We need the upper half of a disposable filter capsule, the last thing ultrapure water passes before the beaker. It screws into a steel outlet by hand. Heights are from that outlet's lower face.

- The outlet has a female G1/4 (ISO 228), threaded to 13.8 mm up, with its floor at 15.9 mm. A 13 × 2 mm silicone ring sits in a recess 1 mm deep and must be squeezed 20%, however hard the user turns.
- The lower half is medical PP. It meets this part 45.6 mm down with a 43 mm flange and a 33.3 mm spigot, 1.5 mm high.
- The membrane is 26 mm across and reaches up to 21.6 mm down.
- Trapped air leaves at the side, high up. The vent's cap has an M6 × 0.75 thread, 7.4 mm deep, and a cone that shuts a 1.8 mm hole.
- A closed hose can put 6 bar inside. A 50 N knock may land on the flange.
- No glue. 2,000 a year.

Medical PP welds to the lower half without glue, and injection moulding forms both outside threads directly. Stud and vent lie in one plane, so a mould split along that plane releases both without unscrewing. Slides form the inside and the vent hole.

A plain 10 mm nose follows the 11.5 mm thread. It meets the port's floor 16.5 mm above the collar, which leaves the ring 1.6 mm, its 20% squeeze. Turning harder cannot crush it.

The body is 37.5 mm across with 2 mm walls, so water has over 3 mm all round the membrane. At 6 bar the cylinder sees 0.6 × 33.5/4 = 5 MPa. The shallow cone above it is loaded harder and needs a pressure test.

The vent stub stands just under the shoulder and above the membrane, so the air beside the membrane can leave. A little stays under the cone.

The neck is 9 mm across, which keeps its wall near 2 mm as well. It is the weak point: 50 N at the flange, 43 mm below its upper end, gives 2,150/66 = 33 MPa, about PP's yield. That knock has to be tested.

The model, in FreeCAD:

```python
"""Capsule top. Heights are from the collar's upper face, 0.6 mm below the outlet's lower face."""

import math
import FreeCAD as App
import Part
from FreeCAD import Vector

Y = Vector(0, 1, 0)
Z = Vector(0, 0, 1)
G14 = (13.16, 1.337)
STUD_L = 11.5
NOSE_L = 5
CAPSULE_D = 37.5
CAPSULE_WALL = 2
WELD_R = 21.5
WELD_Z = -45
VENT_Z = -17.5
VENT_D = 6
VENT_END = 26


def slope(degrees):
    return math.tan(math.radians(degrees))


def spun(*outline):
    """An outline of (r, z), turned about z."""
    points = [Vector(r, 0, z) for r, z in outline]
    return Part.Face(Part.makePolygon(points + points[:1])).revolve(Vector(0, 0, 0), Z, 360)


def peg(at, way, d, length, draft=0):
    """A round peg or hole, which narrows by its draft."""
    if draft:
        return Part.makeCone(d / 2, d / 2 - length * slope(draft), length, at, way)
    return Part.makeCylinder(d / 2, length, at, way)


def capsule_dome(inset=0, past=0):
    r = CAPSULE_D / 2 - inset
    shoulder_z = -14 - inset
    dome = spun((0, WELD_Z - past), (r, WELD_Z - past), (r - 0.6, shoulder_z), (3, -10.5 - inset), (0, -10.5 - inset))
    shoulder = [e for e in dome.Edges if all(abs(v.Z - shoulder_z) < 1e-6 for v in e.Vertexes)]
    return dome.makeFillet(4 - inset, shoulder)


def capsule_room():
    return [capsule_dome(CAPSULE_WALL, 1), peg(Vector(0, 0, -14), Z, 4.9, 15 + STUD_L + NOSE_L, 0.55)]


def vent_hole():
    return peg(Vector(0, VENT_END, VENT_Z), -Y, 1.8, 12, 0.6)


def make_capsule_top():
    top = capsule_dome().multiFuse([
        spun((0, STUD_L), (6, STUD_L), (G14[0] / 2, STUD_L - 0.6), (G14[0] / 2, 0), (8.3, 0), (8.3, -1.3), (4.5, -1.6), (4.5, -9.8), (5.5, -11), (0, -11)),  # G1/4, the ring's collar and the neck
        peg(Vector(0, 0, STUD_L), Z, 10, NOSE_L),
        spun((0, WELD_Z), (WELD_R, WELD_Z), (WELD_R, WELD_Z + 3.5), (0, WELD_Z + 3.8)),
        peg(Vector(0, 12, VENT_Z), Y, VENT_D, VENT_END - 12),
    ]).removeSplitter()
    for hole in [*capsule_room(), vent_hole()]:
        top = top.cut(hole)
    return top.removeSplitter()


result = make_capsule_top()
Part.show(result)
```
